Inside each of two plastic columns, a 3 mm rod with an M3 thread at its lower end slides up by 30 mm against a spring, and needs an end piece that the spring can push on. The column's bore is 6.4 mm wide and open below; at the end of the stroke it narrows to 5.2 mm, and the end piece must stop there under a pull of 20 N. The spring is 4.6 mm across outside and 3.7 mm inside, and gives up to 7 N. Technicians fit and remove the piece from below with a screwdriver; there are 100 to make a year, for phone holders used indoors.

A standard M3 hexagon nut, 5.5 mm across flats, would overlap the step by only 0.15 mm at its flats, and no spanner reaches into the bore. So this is a round nut, turned from C360 brass and tapped M3, with a 1 x 1 mm slot milled across its lower end for the screwdriver.

At 6 mm across it slides with 0.2 mm all round in the bore and overlaps the 5.2 mm step by 0.4 mm. That ring is 7 mm² in area, so 20 N presses on the plastic with 2.8 MPa.

The nut is 5 mm long. Above the slot 4 mm of thread remain, more than the rod's diameter. Nothing clamps the nut on that thread, and fitted dry it could work loose as the spring moves. So it goes on with a drop of low-strength thread locker in its thread, which a screwdriver can still undo; each refitting takes a fresh drop. The upper face is flat and wider than the spring, which therefore sits fully on it. The lower edge has a 0.3 mm chamfer.

The part in CadQuery (millimetres):

```python
"""Rod nut. Tapped M3 and slotted for a driver; fitted with low-strength thread locker."""

import cadquery as cq

WIRE_D = 3
ROD_NUT_D = 6
ROD_NUT_H = 5
ROD_NUT_SLOT = 1

nut = (
    cq.Workplane("XY")
    .circle(ROD_NUT_D / 2)
    .extrude(ROD_NUT_H)
    .faces("<Z")
    .edges()
    .chamfer(0.3)
    .faces(">Z")
    .workplane()
    .hole(WIRE_D)
)
slot = cq.Workplane("XY").rect(2 * ROD_NUT_D, ROD_NUT_SLOT).extrude(ROD_NUT_SLOT)

result = nut.cut(slot)
```
